- One of two posts, 180 mm apart, on which a vehicle's sprung axle slides up and down.
- Datum: the floor of an 80 mm pocket, 3 mm deep, in the 18 mm steel plate above. Depths are below it. An M16 thread goes through the plate at the pocket's centre.
- Disc springs, bore 41 mm and outside 80 mm, surround the post from 10 mm down and push up with 18 kN, 41 kN at the bump stop.
- A bush, bore 40 mm and 30 mm long, is centred at 103.5 mm; it moves 11 mm up and 18 mm down.
- A 3 mm stop washer, bore 40.5 mm, must be held with its top at 136.5 mm.
- Side force at the bush: 5.6 kN.
- Nothing below 150 mm.
- Both posts must line up with the slide's bores at assembly.
- 288 a year.

The post is a short cantilever that also has to be a good bearing surface. It is turned from tempered 42CrMo4; the shank is induction hardened and ground to 39.95 mm.

A 79.7 x 10 mm flange sits in the pocket and takes the springs. Its 0.3 mm of play lets the slide line both posts up before they are tightened. One M16 bolt through the post, its head sunk 20 mm into the lower end, then draws the flange up. With 80 kN in the bolt, the joint stays shut to about 80 kN x 80 mm / 8 = 800 N m. With the bush at its lowest, the side force gives 5.6 kN x 121.5 mm = 680 N m.

A rounded 38 mm relief under the flange gives the grinding wheel its run-out. Bored 17.5 mm, that section then sees about 120 MPa in bending, on top of 90 MPa of compression from the bolt.

A circlip in a groove, whose upper side lies 6 mm from the end, holds the stop washer. Overall length is 145.5 mm.

CAD program (OpenSCAD, mm):

```openscad
// Guide post. Its bolt draws the flange into the plate; the springs bear on the flange too. z = 0 is its lower end.

$fn = 180;

RING_TOP = 218;
RING_H = 26;
RING_STEP = 2;
TABLE_T = 18;
TABLE_TOP = RING_TOP - RING_H - RING_STEP;
TABLE_Z = TABLE_TOP - TABLE_T;
REBOUND = 18;
GUIDE_D = 40;
GUIDE_FLANGE_T = 10;
GUIDE_SINK = 3;
RUNNING = 0.05;
GUIDE_RELIEF = 38;
GUIDE_RELIEF_R = 1.5;
GUIDE_BOLT_SINK = 20;
GUIDE_END = 6;
GUIDE_GROOVE = [37.5, 1.85];  // diameter, width
DISC_OD = 80;
STACK_H = 72.5;
GUIDE_FLANGE_D = DISC_OD - 0.3;  // with play in its pocket, so that the slide lines both posts up before they are bolted tight
WASHER_T = 6;
STOP_WASHER_T = 3;
PIN_UPPER = 4.5;
PIN_LOWER = 25.5;
STACK_TOP = TABLE_Z + GUIDE_SINK - GUIDE_FLANGE_T;
PIN_Z = STACK_TOP - STACK_H - WASHER_T - PIN_UPPER;
GUIDE_Z = PIN_Z - PIN_LOWER - REBOUND - STOP_WASHER_T - GUIDE_END;
GUIDE_L = TABLE_Z + GUIDE_SINK - GUIDE_Z;
CLEAR = 17.5;      // M16
COUNTERBORE = 26;  // M16
LEAD_IN = 0.5;     // chamfers
EDGE = 1;
eps = 0.01;

under = GUIDE_L - GUIDE_FLANGE_T;

module profile() {
    r = (GUIDE_D - RUNNING) / 2;
    groove_r = GUIDE_GROOVE[0] / 2;
    flange_r = GUIDE_FLANGE_D / 2;

    // round relief for the grinding wheel
    relief_x = GUIDE_RELIEF / 2 + GUIDE_RELIEF_R;
    relief_z = under - GUIDE_RELIEF_R;
    start = 180 + acos((relief_x - r) / GUIDE_RELIEF_R);
    steps = 32;
    relief = [
        for (i = [0:steps])
            let (a = start + (90 - start) * i / steps)
            [relief_x + GUIDE_RELIEF_R * cos(a), relief_z + GUIDE_RELIEF_R * sin(a)]
    ];

    polygon(concat(
        [
            [0, 0],
            [r - EDGE, 0],
            [r, EDGE],
            [r, GUIDE_END - GUIDE_GROOVE[1]],
            [groove_r, GUIDE_END - GUIDE_GROOVE[1]],
            [groove_r, GUIDE_END],
            [r, GUIDE_END]
        ],
        relief,
        [
            [flange_r, under],
            [flange_r, GUIDE_L - LEAD_IN],
            [flange_r - LEAD_IN, GUIDE_L],
            [0, GUIDE_L]
        ]
    ));
}

module guide() {
    difference() {
        rotate_extrude() profile();
        translate([0, 0, -eps]) {
            cylinder(d = CLEAR, h = GUIDE_L + 2 * eps);
            cylinder(d = COUNTERBORE, h = GUIDE_BOLT_SINK + eps);
        }
    }
}

guide();
```
